A crawler's wheel is split at its middle plane so that a solid, foam-filled tyre can be put on, and this is the half nearer the body. The tyre is made for a 102 mm seat; its beads have a 99.5 mm bore and measure 61.5 mm over both. The hub beyond has a 40 mm pilot and a flat face, 82 mm across, 5 mm inboard of the middle plane, with four M6 threads on a 70 mm circle, whose screws clamp both halves. A hard landing puts 740 N on the wheel, and the drive gives up to 16 N m. It works in sewage and grit. Yearly need: 800.

The tyre can't be levered over a flange, so this half has one flange only and the tyre slides on from the middle plane. I turn it from 6061 and anodise it, as everything but the holes is round.

The seat is 102 mm, which stretches the bead by 2.5 mm. The flange begins 30 mm from the middle plane. With a matching half the beads have 60 mm for their 61.5 mm, so they are squeezed and grip. The flange is 3 mm thick and stands 5 mm above the seat.

A 5 mm web fills the space between the hub's face and the middle plane. Its 40 mm bore takes the landing on the pilot, at 740 / (40 x 5) = 3.7 MPa, so the M6 screws only clamp and pass on the drive. Outside the web the shell is 3.5 mm thick. Four 5 mm drain holes go through the web on an 88 mm circle, where they clear the hub by 0.5 mm and the shell by 1 mm. On an 82 mm circle, the edge of the hub's face, the hub would cover the inner half of each and leave a gap 2.5 mm high that grit can clog. The water leaves through the outer half, so I ask its designer for the same four holes on an 88 mm circle, in line with these.

The part in FreeCAD (millimetres):

```python
"""Inner rim."""

import math
import FreeCAD as App
import Part
from FreeCAD import Vector

Z = Vector(0, 0, 1)
CLEARANCE = {6: 6.6}


def circle_of(d, count, first=0):
    return [(d / 2 * math.cos(a), d / 2 * math.sin(a)) for a in (math.radians(first + 360 * k / count) for k in range(count))]


RIM_D, RIM_SEAT_D, RIM_WELL_D, RIM_W, RIM_WEB, RIM_FLANGE = 112, 102, 95, 33, 5, 3  # seat of a 4 inch rim
RIM_BOLTS, RIM_DRAINS, RIM_PILOT_D = circle_of(70, 4, 45), circle_of(88, 4), 40  # the drains clear the hub's 82 mm face


def turned(profile):
    """A half section of corners (radius, z), revolved."""
    points = [Vector(r, 0, z) for r, z in profile]
    section = Part.Face(Part.makePolygon(points + points[:1]))
    return section.revolve(Vector(0, 0, 0), Z, 360)


def drilled(shape, spots, d, depth):
    return shape.cut([Part.makeCylinder(d / 2, depth, Vector(x, y, 0), Z) for x, y in spots])


def rim_dish():
    dish = turned([(RIM_PILOT_D / 2, 0), (RIM_SEAT_D / 2 - 1, 0), (RIM_SEAT_D / 2, 1), (RIM_SEAT_D / 2, RIM_W - RIM_FLANGE), (RIM_D / 2, RIM_W - RIM_FLANGE), (RIM_D / 2, RIM_W - 0.5),
                   (RIM_D / 2 - 0.5, RIM_W), (RIM_WELL_D / 2, RIM_W), (RIM_WELL_D / 2, RIM_WEB), (RIM_PILOT_D / 2, RIM_WEB)])
    dish = drilled(dish, RIM_BOLTS, CLEARANCE[6], RIM_WEB)
    return drilled(dish, RIM_DRAINS, 5, RIM_WEB)


result = rim_dish()
Part.show(result)
```
